- Four of these hang a padded waist belt on the rear arms of a brace frame. They must open by hand, so the belt can be washed.
- Arm section at the loop: 108 mm high at two of them, about 100 mm at the two on the arm's bend; 14.5 mm thick from its inner rim outward.
- A metal plate and screw heads stand up to 5.8 mm inward of that rim; the loop must pass 7 mm inward of it, to clear them too.
- The belt is sewn to the loop's inner run.
- Two of the four also carry metal keepers made for 25 mm strap.
- Load: one loop may briefly take the whole brace, about 40 N.
- Sweat, washing, daily wear for years.
- 2,000 a year.

The keepers decide the width, so this is ordinary 25 mm webbing, 1.5 mm thick. At 40 N its strength is hardly used. A straight length cut by laser comes off with sealed ends that do not fray, and needs no hem.

Round the arm and the 7 mm of room behind it, with the ends overlapping, the strip is about 337 mm long. All four are cut for the 108 mm section; on the arm's bend the loop has about 8 mm of play in height. The overlap lies on the arm's outer side, where fingers can reach it, and is 79 mm long.

Two press studs close it. One would let the ends pivot; two, 52 mm apart, keep the layers in line and share the pull. That takes four 3 mm holes, two near each end, which the laser cuts along with the outline. The end that comes up from under the arm runs outside the one that comes down over it, with 3.6 mm between them for the closed studs.

CAD program (CadQuery, mm):

```python
"""Snap loop."""

import cadquery as cq

ARM_T = 14.5
REAR_TOP = (219.5, 246)
REAR_BOTTOM = (152, 138)
WEBBING = 1.5
NARROW = 25
SNAP_LOOP_IN = 7
STUD_Z = (176, 228)
STUD_GAP = 3.6
STUD_HOLE = 3

SNAP_LOOP_OUT = ARM_T + WEBBING / 2


def snap_loop_band():
    """Round the rear arm's section: x outward from its inner rim, y up from 138 below its lower edge. Its two ends overlap under press studs."""
    inner, outer, low, high, r = -SNAP_LOOP_IN - WEBBING / 2, SNAP_LOOP_OUT + WEBBING + STUD_GAP, REAR_BOTTOM[1] - WEBBING / 2, REAR_TOP[1] + WEBBING / 2, 7
    first, last = STUD_Z[0] - 14, STUD_Z[1] + 13
    half = WEBBING / 2

    band = (
        cq.Workplane("XY", origin=(0, 0, -NARROW / 2))
        # outer face of the webbing
        .moveTo(SNAP_LOOP_OUT + half, first)
        .lineTo(SNAP_LOOP_OUT + half, high - r)
        .tangentArcPoint((SNAP_LOOP_OUT - r, high + half), relative=False)
        .lineTo(inner + r, high + half)
        .tangentArcPoint((inner - half, high - r), relative=False)
        .lineTo(inner - half, low + r)
        .tangentArcPoint((inner + r, low - half), relative=False)
        .lineTo(outer - r, low - half)
        .tangentArcPoint((outer + half, low + r), relative=False)
        .lineTo(outer + half, last)
        # and back along its inner face
        .lineTo(outer - half, last)
        .lineTo(outer - half, low + r)
        .tangentArcPoint((outer - r, low + half), relative=False)
        .lineTo(inner + r, low + half)
        .tangentArcPoint((inner + half, low + r), relative=False)
        .lineTo(inner + half, high - r)
        .tangentArcPoint((inner + r, high - half), relative=False)
        .lineTo(SNAP_LOOP_OUT - r, high - half)
        .tangentArcPoint((SNAP_LOOP_OUT - half, high - r), relative=False)
        .lineTo(SNAP_LOOP_OUT - half, first)
        .close()
        .extrude(NARROW)
    )

    # stud holes through both overlapping ends
    studs = (
        cq.Workplane("YZ", origin=(SNAP_LOOP_OUT - WEBBING, 0, 0))
        .pushPoints([(z, 0) for z in STUD_Z])
        .circle(STUD_HOLE / 2)
        .extrude(outer - SNAP_LOOP_OUT + 2 * WEBBING)
    )
    return band.cut(studs)


result = snap_loop_band()
```
